Each of a vehicle's two drive motors turns its wheel through an 06B-1 roller chain (pitch 9.525, rollers 6.35, 5.72 between the inner plates). Design the sprocket on the motor. Distances are from the gearhead's face.

- Shaft 15 mm, 28 long. Its 5 mm wide key lies from 9 to 25, with rounded ends, and stands 2 mm above the shaft.
- Chain's middle plane at 21.
- The wheel's sprocket has 30 teeth and must turn at half the motor shaft's speed.
- A frame plate ends at 6; a guard begins at 30.
- 12.9 N m all day, 20 N m for seconds, 200 rpm, with starts and stops.
- It must not wander along the shaft, and must come off with hand tools.
- 600 a year.

Half speed against 30 teeth means 15 teeth, on a pitch circle of 45.8 mm. At 20 N m the chain pulls with 20 / 0.0229 = 873 N. C45 suits the teeth and the key's pressure, which is 2,670 N on 2 × 11 mm, or 121 MPa.

The teeth are 5 wide, to run inside 5.72. A hub of 32 mm diameter reaches 11 mm back towards the motor. The whole is 16 long and sits from 7.5 to 23.5, clear of the plate and over all of the key's straight part.

An M4 set screw, 5 mm from the hub's end, bears on the key and leaves the shaft unmarked. It has 6 mm of thread above the keyway. The blank is turned and reamed, the teeth milled, the keyway broached right through, and the piece blackened.

The part in CadQuery (millimetres):

```python
"""Motor sprocket. z = 0 is the end of its hub; the set screw bears on the key."""

import math
import cadquery as cq

LEAD_IN = 0.5
CHAIN_PITCH = 9.525
SMALL_TEETH = 15
TOOTH_W = 5
SEAT_R = 3.3
FLANK = 22
ADDENDUM = 2
MOTOR_SHAFT = 15
KEY = 5
KEYWAY = 2.3
PINION_HUB, PINION_L, PINION_SCREW = 32, 16, 5


def pitch_radius(teeth):
    return CHAIN_PITCH / 2 / math.sin(math.pi / teeth)


def sprocket_gaps(teeth):
    """Tooth gaps for an ISO 606 chain: a roller seat and two flanks, straight where the standard has arcs."""
    a, reach = math.radians(FLANK), 2 * ADDENDUM
    x, y = -SEAT_R * math.sin(a), SEAT_R * math.cos(a)
    gap = (
        cq.Workplane("XY")
        .moveTo(x, -y)
        .threePointArc((-SEAT_R, 0), (x, y))
        .lineTo(reach, y + (reach - x) * math.tan(a))
        .lineTo(reach, -y - (reach - x) * math.tan(a))
        .close()
        .extrude(TOOTH_W)
        .val()
    )
    return (
        cq.Workplane("XY")
        .polarArray(pitch_radius(teeth), 0, 360, teeth)
        .eachpoint(lambda loc: gap.moved(loc), useLocalCoordinates=True)
    )


def sprocket_blank():
    tip, plate = 2 * (pitch_radius(SMALL_TEETH) + ADDENDUM), PINION_L - TOOTH_W
    return (
        cq.Workplane("XY")
        .circle(PINION_HUB / 2)
        .extrude(plate)
        .faces(">Z")
        .workplane()
        .circle(tip / 2)
        .extrude(TOOTH_W)
        .faces(">Z")
        .workplane()
        .hole(MOTOR_SHAFT)
        .faces("<Z")
        .edges()
        .chamfer(LEAD_IN)
    )


keyway = cq.Workplane("XY").box(MOTOR_SHAFT / 2 + KEYWAY, KEY, PINION_L, centered=(False, True, False))
screw_hole = cq.Workplane("YZ", origin=(0, 0, PINION_SCREW)).circle(4 / 2).extrude(PINION_HUB)

result = (
    sprocket_blank()
    .cut(sprocket_gaps(SMALL_TEETH).translate((0, 0, PINION_L - TOOTH_W)))
    .cut(keyway)
    .cut(screw_hole)
)
```
